A clutch cylinder needs 30,000 reservoirs a year, each with 30 cm³ of usable brake fluid and a level that can be read from outside. Measured up from its seat, an iron face 18 mm wide that runs 13 mm behind and 16 mm ahead of the tank's axis, a steel bush with a 12.5 mm neck clamps the floor under a 25 mm flange at 3.46 mm; an O-ring, 12.5 x 1.8 mm, lies round the neck, a 4 mm hole 4 mm deep sits 11 mm ahead to stop the tank turning, and the bolt's open head ends at 13 mm. A rubber cap of 56.6 mm bore snaps under a rim 1.5 mm thick, over a diaphragm that hangs 12 mm into the tank and seals on a 53 mm ring; the rim may stand up to 70 mm high, and people lean on it with 150 N.

Natural polypropylene resists brake fluid and lets the level show through, and injection moulding gives the whole shape in one piece.

The foot is 31 mm across, and the wall flares to 50 mm at the top, where the volume is wanted. With 2 mm walls and 61.5 mm of height, the room from the bolt's head to the upper mark is a cone 33 mm high, radius 15.8 to 21.8 mm: about 37 cm³. The marks are small outside ledges at 28 and 46 mm, the upper one below the diaphragm.

The floor is 3.5 mm, so the bush pinches it by 0.04 mm and no more. Under it, a gland 17.3 mm across and 1.3 mm deep squeezes the O-ring by 28%. Plastic enters through the floor's centre, which is then drilled to 12.7 mm; no weld line crosses the gland. A 3.8 mm peg fits the hole in the seat. Leaning on the rim puts 150 x 0.06 = 9 N·m into the floor, which has to be tested.

The part in FreeCAD (millimetres):

```python
"""Tank."""

import FreeCAD as App
import Part
from FreeCAD import Vector
from math import radians, sin, tan

TANK_FOOT_D, TANK_D, TANK_H, TANK_FOOT_R = 31, 50, 61.5, 3.5
TANK_WALL, TANK_NECK, TANK_RIM_D, TANK_RIM_T, TANK_FLOOR = 2, 10, 56.6, 1.5, 3.5
TANK_HOLE, PEG_X, PEG_D, PEG_L = 12.7, 11, 3.8, 3  # the peg keeps the tank from turning
LEVELS, LEVEL_STEP, LEVEL_ANGLE = (28, 46), 0.5, 40  # lowest and highest fill
GLAND_D = 17.3
GLAND_H = 1.3
DRAFT = 1
ORIGIN, AXIS = Vector(0, 0, 0), Vector(0, 0, 1)


def outline(*corners):
    """A closed face through corners (x, z); a third number rounds that corner, save the first."""
    points = [Vector(corner[0], 0, corner[1]) for corner in corners]
    following = points[2:] + points[:1]
    edges, end = [], points[0]
    for corner, before, point, after in zip(corners[1:], points, points[1:], following):
        if len(corner) == 3:
            radius = corner[2]
            back, ahead = (before - point).normalize(), (after - point).normalize()
            half = back.getAngle(ahead) / 2
            start = point + back * (radius / tan(half))
            middle = point + (back + ahead).normalize() * (radius / sin(half) - radius)
            stop = point + ahead * (radius / tan(half))
            edges.append(Part.LineSegment(end, start).toShape())
            edges.append(Part.Arc(start, middle, stop).toShape())
            end = stop
        else:
            edges.append(Part.LineSegment(end, point).toShape())
            end = point
    edges.append(Part.LineSegment(end, points[0]).toShape())
    return Part.Face(Part.Wire(edges))


def lean(length, angle=DRAFT):
    return length * tan(radians(angle))


foot, r, wall, neck, rim = TANK_FOOT_D / 2, TANK_D / 2, TANK_WALL, TANK_H - TANK_NECK, TANK_H - TANK_RIM_T
shoulder, hole, gland = r - lean(TANK_NECK), TANK_HOLE / 2, GLAND_D / 2
flare = (shoulder - foot) / neck
profile = outline(
    (hole, GLAND_H), (gland, GLAND_H, 0.3), (gland, 0), (foot, 0, TANK_FOOT_R),
    (shoulder, neck, 20), (r, rim, 0.5), (TANK_RIM_D / 2, rim),
    (TANK_RIM_D / 2, TANK_H, 0.6), (r - wall, TANK_H, 0.5), (shoulder - wall, neck, 20),
    (foot - wall + flare * TANK_FLOOR, TANK_FLOOR, wall / 2), (hole, TANK_FLOOR),
)
tank = profile.revolve(ORIGIN, AXIS, 360)

peg = Part.makeCone(
    PEG_D / 2 - lean(PEG_L, 2 * DRAFT), PEG_D / 2, PEG_L + wall / 2, Vector(PEG_X, 0, -PEG_L)
)
tank = tank.fuse(peg)

# Each fill mark is a ledge that runs out upward in the wall
for z in LEVELS:
    face, run = foot + flare * z, 2 * LEVEL_STEP / flare
    inner = Vector(face - LEVEL_STEP, 0, z)
    outer = Vector(face + LEVEL_STEP, 0, z)
    top = Vector(face + LEVEL_STEP + lean(run), 0, z + run)
    mark = Part.Face(Part.makePolygon([inner, outer, top, inner])).revolve(ORIGIN, AXIS, LEVEL_ANGLE)
    mark.rotate(ORIGIN, AXIS, -LEVEL_ANGLE / 2)
    tank = tank.fuse(mark)

result = tank.removeSplitter()
Part.show(result)
```
